- Keeps seven leads apart where they rise beside an electronics shelf in a robot, so that each lines up with its socket.
- Datum: an M3 thread in the shelf's top face; x outward, y rearward. A second M3 thread is at (0, 56). The shelf ends at x = 11.
- Single leads, at (x, y): 4.5 mm thick at (39, −10), 3 mm at (43, 29), 4.5 mm at (33, 44).
- Pairs of 3.6 mm leads, 7.2 mm apart along y, centred at (23, 8) and (23, 62).
- The leads already have their plugs on, and must go in and out from the side.
- A circuit board lies 8 mm above the shelf, on pillars at (−2, −23) and (−2, 79).
- 400 a year. Only cable weight; warm, dry air.

Plugs won't pass through closed holes, so every lane opens outward. Each seat is 0.4 mm wider than its lead, and its slot only 0.8 of the lead's thickness. The soft insulation squeezes through, and the lead then stays put. Each pair shares one long seat, with its slot in the middle.

The lanes differ in size and depth, and 400 pieces don't repay a mould. The comb is therefore printed in PA12, which is tough enough for the fingers between the slots and insulates. It prints lying flat.

It is a plate of 54 × 91 mm, reaching from 5 mm inboard of the screws to 6 mm past the middle of the farthest lead. At 3 mm thick, with low screw heads, it fits in the 8 mm under the board. Two 3.6 mm holes take the M3 screws on the shelf, and everything beyond x = 11 hangs free over its edge.

The part in build123d (millimetres):

```python
"""Left comb. The datum thread is at x = 57, y = 84 here, and z = 0 is the shelf's top face."""

from build123d import *

LENGTH = 480
BUTTON_AT = (-99, 167)
OUTLET_Y = 146
POWER_Y = 112
COMPUTER_REAR = {"power": -36, "link": -20, "imu": 0, "antenna": 40}  # headers
POWER_SOCKETS = {"battery": (52, OUTLET_Y - POWER_Y, 16), "stop": (54, 16, 7), "left sonar": (54, 1, 6), "driver": (52, -20, 16), "control": (54, -38, 7),
                 "strips": (-54, 40, 11), "jack": (-54, 29, 10), "button": (-54, 18, 6), "dock": (-54, 3, 7), "right sonar": (-54, -14, 6),
                 "power": (COMPUTER_REAR["power"], -49, 10), "link": (COMPUTER_REAR["link"], -49, 7), "fan": (30, 50, 7), "payload": (15, 50, 13)}
XT60_PITCH = 7.2
LANES = {"battery": (80, 3.6, XT60_PITCH), "driver": (80, 3.6, XT60_PITCH), "control": (96, 4.5, 0), "stop": (90, 4.5, 0), "left sonar": (100, 3, 0),  # x, diameter, pitch of a pair
         "jack": (-81, 4, 0), "strips": (-86, 3.2, 4), "dock": (-92, 3.5, 0), "button": (BUTTON_AT[0], 3, 0), "right sonar": (-106, 3, 0)}
COMB_X, COMB_SPAN, COMB_T, COMB_SCREWS = 57, (68, 159), 3, (84, 140)
CUT = Mode.SUBTRACT
COMB_NUTS = [(s * COMB_X, y) for s in (1, -1) for y in COMB_SCREWS]


def drill(d, spots, plane=Plane.XY):
    """Through holes, square to a plane."""
    with Locations(*[plane.location * Pos(*spot) for spot in spots]):
        Cylinder(d / 2, 2 * LENGTH, mode=CUT)


side = 1

lanes = {name: lane for name, lane in LANES.items() if lane[0] * side > 0}
reach = max(abs(x) for x, _, _ in lanes.values()) + 6
with BuildPart() as comb:
    with BuildSketch():
        with Locations((side * (COMB_X - 5 + reach) / 2, sum(COMB_SPAN) / 2)):
            RectangleRounded(reach - COMB_X + 5, COMB_SPAN[1] - COMB_SPAN[0], 2)
        for name, (x, d, pitch) in lanes.items():
            with Locations((x, POWER_Y + POWER_SOCKETS[name][1])):
                if pitch:
                    SlotCenterToCenter(pitch, d + 0.4, rotation=90, mode=CUT)
                else:
                    Circle(d / 2 + 0.2, mode=CUT)
                Rectangle(reach, 0.8 * d, align=(Align.MIN if side > 0 else Align.MAX, Align.CENTER), mode=CUT)
    extrude(amount=COMB_T)
    drill(3.6, COMB_NUTS)

result = comb.part
```
